This shaft turns the toothed pulley at the end of a belt axis in an indoor charging robot; two are needed a year. Measured from the pulley's middle, the pulley is 18 mm wide with a 16 mm bore and a 5 mm key, two 6201 bearings (12 × 32 × 10 mm) sit with their inner faces at 11.5 mm on either side, and a 12 mm clamp hub with a 4 mm key grips the shaft from 44 to 56 mm on one side only. It carries 7.2 N·m, and the belt's two runs pull the pulley sideways with 520 N together.

Torque is modest: on 12 mm, 16 × 7,200 / (π × 12³) gives 21 MPa before the keyway's effect. C45 turned from bar is ample, and the bearing's own bore can set the diameter for the whole coupling end.

The pulley presses on a 16.02 mm seat up to an 18 mm collar, which fixes its place along the shaft. The collar's other face and the end of the pulley seat form the two bearing shoulders, 23 mm apart. The bearing seats are 12.01 mm, a light press. Belt pull bends the shaft with 520 × 33 / 4 = 4.3 N·m, or 11 MPa on the 16 mm seat.

One end stops 3 mm past its bearing; the other runs out to 56 mm for the hub. Both keyways are 10 mm long and milled on the same side, so the shaft is clamped once for them.

CAD program (CadQuery, mm):

```python
"""Drive shaft."""

import cadquery as cq

TIGHT = 0.01  # interference of the bearings' seats
LEAD = 0.5  # lead-in chamfer of the shaft's two ends
SECTION = 56
HALF = SECTION / 2
PULLEY_W = 18
PULLEY_BORE = 16
SHAFT_D = 12
SHOULDER = 11.5
BEARING_W = 10
LONG_END = 28


def turned(*steps):
    """A body of revolution about Z through (diameter, z) corners."""
    points = [(0, steps[0][1]), *[(d / 2, z) for d, z in steps], (0, steps[-1][1])]
    return cq.Workplane("XZ").polyline(points).close().revolve(360, (0, 0, 0), (0, 1, 0))


def slot(length, width, centre, depth):
    """A keyway's cutter, long in Z, from its floor at centre out along +Y."""
    return cq.Workplane("XZ", origin=centre).slot2D(length, width, 90).extrude(-depth)


low, high = SHOULDER + BEARING_W + 3, HALF + LONG_END
seat, hub = SHAFT_D + TIGHT, PULLEY_BORE + 2 * TIGHT
shaft = (
    turned((SHAFT_D - 1, -low), (seat, LEAD - low), (seat, -SHOULDER), (18, -SHOULDER), (18, -PULLEY_W / 2), (hub, -PULLEY_W / 2),
           (hub, SHOULDER - 0.3), (hub - 0.6, SHOULDER), (seat, SHOULDER), (seat, high - LEAD), (SHAFT_D - 1, high))
    .cut(slot(10, 5, (0, PULLEY_BORE / 2 - 3, 0), 4))  # DIN 6885 key 5 x 5
    .cut(slot(10, 4, (0, SHAFT_D / 2 - 2.5, high - 7), 3))  # DIN 6885 key 4 x 4
)

result = shaft
```
